We need the link that wags a walking toy's tail. At the front it rides on a plastic eccentric, 11 mm across, that goes round at 99 rpm with 2.4 mm throw. At the rear it holds a 4.6 mm plastic peg on the tail's rocker. With the eccentric's shaft as datum, the tail's pivot is 119 mm behind and 27 mm above. Both ends lie in one upright plane, and there is 2.2 mm of width on the eccentric. A flange on the eccentric and a ring on the gearbox keep the link from sliding off in front; a flanged screw in the peg's end does so at the rear. The peg tilts 17° each way as the tail wags, so a tight fit there would bind.

If a child shoves the root of the tail, the link sees 16 N, as a push or a pull. It runs unlubricated inside the body, 100,000 a year.

The load is small but the link is long: about 122 mm between centres. Buckling sets its thickness. Round steel wire of 1.6 mm buckles at about 41 N, against 16 N of push; 1.2 mm would go at 13 N. And 1.6 mm still fits the 2.2 mm width on the eccentric.

Wire needs only a bender, where a moulded or blanked link needs its own tool. I choose stainless 304, which needs no plating that could wear off where it rubs. It must be hard-drawn. At the front eye the wire runs 6.45 mm beside the line between the centres, so 16 N bends it there with 103 N mm, or 257 MPa, and soft 304 yields from about 210 MPa. I ask for a proof stress of at least 600 MPa.

Each end is curled into an almost closed eye, so no extra joint piece is needed. The front eye is 11.3 mm inside, a running fit on the eccentric. The rear eye is 5.0 mm on a 4.6 mm peg, looser so that the peg can tilt. The straight part leaves one eye on one side and meets the other on the opposite side, all in one plane.

CAD program (build123d, mm):

```python
"""Tail wire, placed as in the toy: x runs to the rear and z up. The eccentric's shaft is at x 2, z 64, and the wire lies in the plane y = -12."""

import math
from build123d import *

def polar(at, length, angle):
    """The point (x, z) at that distance and angle from another."""
    return at[0] + length * math.cos(math.radians(angle)), at[1] + length * math.sin(math.radians(angle))


def bearing(a, b):
    """The angle of the line from a to b."""
    return math.degrees(math.atan2(b[1] - a[1], b[0] - a[0]))


CRANK_AT = (2, 64)
TAIL_AT = (121, 91)
TAIL_ARM = 12
TAIL_THROW = 2.4
PEG = 4.6
PLAY = 0.2
RUN = 0.15
ECCENTRIC_D = 11
ECCENTRIC_TURN = bearing(CRANK_AT, TAIL_AT) + 90
ECCENTRIC_AT = polar(CRANK_AT, TAIL_THROW, ECCENTRIC_TURN)
TAIL_WIRE = 1.6


def eyed_path(d, *turns):
    """A wire's way round circles (x, y, radius; negative for clockwise), with an eye closed round the first and the last."""
    outs = [bearing(a, b) - math.degrees(math.acos((a[2] - b[2]) / math.dist(a[:2], b[:2]))) for a, b in zip(turns, turns[1:])]
    eyes = [math.copysign(360 - math.degrees(math.acos(1 - (d + 0.15) / abs(r))), r) for _, _, r in (turns[0], turns[-1])]
    sweeps = [eyes[0], *((b - a) % 360 - 360 * (turn[2] < 0) for a, b, turn in zip(outs, outs[1:], turns[1:])), eyes[1]]
    with BuildLine() as path:
        for turn, start, angle in zip(turns, [outs[0] - eyes[0], *outs], sweeps):
            ThreePointArc(*(polar(turn, turn[2], start + angle * f) for f in (0, 0.5, 1)))
        for a, b, out in zip(turns, turns[1:], outs):
            Line(polar(a, a[2], out), polar(b, b[2], out))
    return path.wire()


def tail_wire_path():
    """An eye round the eccentric, and a looser one in which the rocker's peg can tilt."""
    return Plane.XZ.offset(TAIL_ARM) * eyed_path(TAIL_WIRE, (*ECCENTRIC_AT, -(ECCENTRIC_D + TAIL_WIRE) / 2 - RUN), (*TAIL_AT, (PEG + TAIL_WIRE) / 2 + PLAY))


path = tail_wire_path()
d = TAIL_WIRE

with BuildPart() as wire:
    with BuildSketch(Plane(origin=path @ 0, z_dir=path % 0)):
        Circle(d / 2)
    sweep(path=path)

result = wire.part
```
